- Takes the moving end of a breaker's opening spring and passes its force to the rod that runs through the spring.
- Datum: the plane of the spring's end; heights are positive away from the spring.
- Spring: 122 mm outside, 80 mm inside, pushing with 5.8 to 19.4 kN over a 109 mm stroke.
- Rod: 30 mm up to a shoulder at 0, whose edge has a 1 mm chamfer, then 24 mm, with an M24 x 1.5 thread from +20 mm. A nut 75 mm across is tightened there. As opening ends, a damper brakes the rod through it: 945 J / 49 mm = 19 kN.
- Fixed guide inside the spring: 72 mm across, its flat end at -13.5 mm when the breaker is latched closed. The seat must strike it after 3.5 mm more, to end the closing stroke.
- A beam wall runs 67 mm from the axis.
- 10,000 operations in outdoor air, under cover.
- 300 a year.

Spring, nut and guide all press on this disc, so it is steel: C45, turned from bar and zinc-plated. The rod's shoulder touches it on only about 115 mm², where the damper adds up to 165 MPa to the nut's pressure.

The disc is 20 mm thick, which fills the length between shoulder and thread, so the nut clamps it. It is 120 mm across. That carries nearly the whole end coil, yet stays inside the spring's outline and 7 mm from the wall. The rim's back edge has a 10 mm chamfer.

A boss reaches 10 mm into the spring. Its 76.2 mm diameter centres the end coil with 1.9 mm a side, and its flat end stands 3.5 mm from the guide when the breaker is latched, as the stop needs. A 2 mm chamfer leads the coil on.

The boss is bored to 31 mm, so it passes over the rod's 30 mm stem, and the shoulder seats at its bottom.

CAD program (OpenSCAD, mm):

```openscad
// Spring seat. Its spigot centres the spring, and meets the guide at the end of the closing stroke.

$fn = 180;

OPENING_ROD = 30;
ROD_THREAD = 24;
GUIDE_D = 76.2;
SEAT_T = 20;
SEAT_LIP = 10;
OPENING_SPRING_OUTER = 122;

rim = OPENING_SPRING_OUTER / 2 - 1;
bore = ROD_THREAD / 2 + 0.1;
rod = OPENING_ROD / 2 + 0.5;
spigot = GUIDE_D / 2;

edge_chamfer = 0.5;
spigot_chamfer = 2;
rim_chamfer = 10;

// Half of a round piece, as radius and height.
module section() {
    polygon([
        [bore, edge_chamfer],
        [bore + edge_chamfer, 0],
        [rod, 0],
        [rod, -SEAT_LIP + edge_chamfer],
        [rod + edge_chamfer, -SEAT_LIP],
        [spigot - spigot_chamfer, -SEAT_LIP],
        [spigot, -SEAT_LIP + spigot_chamfer],
        [spigot, 0],
        [rim - edge_chamfer, 0],
        [rim, edge_chamfer],
        [rim, SEAT_T - rim_chamfer],
        [rim - rim_chamfer, SEAT_T],
        [bore, SEAT_T]
    ]);
}

rotate_extrude() section();
```
